A screw-on side grip hangs below the steel barrel of a mortar gun. This part is the threaded anchor between them.

- Above: the barrel, 38 mm outside diameter with a 2 mm steel wall. The anchor is fixed to its underside for good, and the wall may not be pierced, since mortar runs inside.
- Below: the grip's M10 × 1.5 steel bolt projects 10 mm from a flat neck of 19 mm diameter. The neck must seat firmly on the anchor before the bolt touches anything.
- Load: 200 N sideways on the grip, 53.5 mm below the seat.
- The grip is taken off for packing and put back by hand.
- Site weather and daily hosing; the barrel is painted after this part is on.
- Yearly need: 4,000.

The barrel's 2 mm wall is too thin for an M10 thread and may not be pierced, so the thread needs a body of its own. Mild steel S235 welds readily to the barrel. Hexagon bar, 17 mm across flats, is sawn, faced, drilled and tapped.

The height is 11 mm. A stock M10 nut is about 8.4 mm high, so the 10 mm bolt would meet the barrel before the neck seated. Here it stops 1 mm short with a full diameter of thread engaged. The lower face is square to the thread and gives the neck a seat 17 mm across.

At the barrel the lever is 64.5 mm, so the joint takes 200 × 64.5 = 12.9 N·m. The flats leave room for a weld all round the top, and the chamfered corners take off the sharp points.

The model, in CadQuery:

```python
"""Handle nut."""

import math

import cadquery as cq

STUD_D = 10
NUT_AF = 17
NUT_H = 11


def hexagon(flats, height):
    """A nut or bolt head with its corners chamfered at 30 degrees."""
    corner = flats / math.sqrt(3)
    drop = (corner - flats / 2) * math.tan(math.pi / 6)
    prism = cq.Workplane("XY").polygon(6, 2 * corner).extrude(height)
    return (
        cq.Workplane("XZ")
        .polyline([
            (0, 0),
            (flats / 2, 0),
            (corner + 0.1, drop),
            (corner + 0.1, height - drop),
            (flats / 2, height),
            (0, height),
        ])
        .close()
        .revolve(360, (0, 0), (0, 1))
        .intersect(prism)
    )


nut = hexagon(NUT_AF, NUT_H).faces(">Z").workplane(origin=(0, 0, NUT_H)).hole(STUD_D)

result = nut
```
